A gripper's coupling is a flat disc against a robot arm's face, and something must centre the two. Measured from that face:
- The arm has a 31.5 H7 recess, 6 mm deep.
- The coupling has a 20 mm seat, 2.5 mm deep, on the same axis, with a 1 mm floor below it.
- An M3 x 6 cap screw comes up through that floor from the coupling's side.
- The centring piece must be replaceable without changing the coupling, and it must never hold the coupling off the arm's face.
- It locates only. Four other screws carry the load.
- Dry indoor use, 500 a year.

Two diameters must share one axis, so this is a turned part with both fits cut in one chucking. I use 6061-T6, which is light and strong enough for a part that only locates.

The large diameter is 31.48 mm, a g6 fit in the arm's recess. It ends 5 mm above the face, 1 mm short of the recess's bottom, so it can't hold the joint open. The tail is 19.96 mm for the 20 mm seat.

The tail bottoms in the seat, and the shoulder stands 0.2 mm clear of the coupling. With only one face touching, the spigot sits square when the screw pulls it down.

The M3 thread runs right through the middle. The screw uses 5 mm of it after passing the 1 mm floor. A 24 mm recess, 1.5 mm deep, takes some mass out of the top.

The model, in CadQuery:

```python
"""Spigot."""

import cadquery as cq

EDGE = 0.3  # edge break
LEAD = 0.5  # lead-in chamfer
FIT = 0.04  # taken off a pilot's diameter
M3 = 3
SPIGOT_D, SPIGOT_H = 31.48, 5  # 31.5 g6
SPIGOT_RECESS_D, SPIGOT_RECESS_DEPTH = 24, 1.5
SEAT_D, SEAT_DEPTH, SEAT_GAP = 20, 2.5, 0.2  # the tail bottoms in the seat and the shoulder stands clear


def turned(*corners):
    """A half section from (radius, z) corners, revolved about Z."""
    return cq.Workplane("XZ").polyline(corners).close().revolve(360, (0, 0), (0, 1))


r, tail, low = SPIGOT_D / 2, (SEAT_D - FIT) / 2, -SEAT_DEPTH
spigot = turned(
    (0, SPIGOT_H), (r - LEAD, SPIGOT_H), (r, SPIGOT_H - LEAD), (r, SEAT_GAP + EDGE), (r - EDGE, SEAT_GAP),
    (tail, SEAT_GAP), (tail, low + EDGE), (tail - EDGE, low), (0, low))
spigot = (
    spigot.copyWorkplane(cq.Workplane("XY", origin=(0, 0, SPIGOT_H)))
    .pushPoints([(0, 0)])
    .cboreHole(M3, SPIGOT_RECESS_D, SPIGOT_RECESS_DEPTH)
)

result = spigot
```
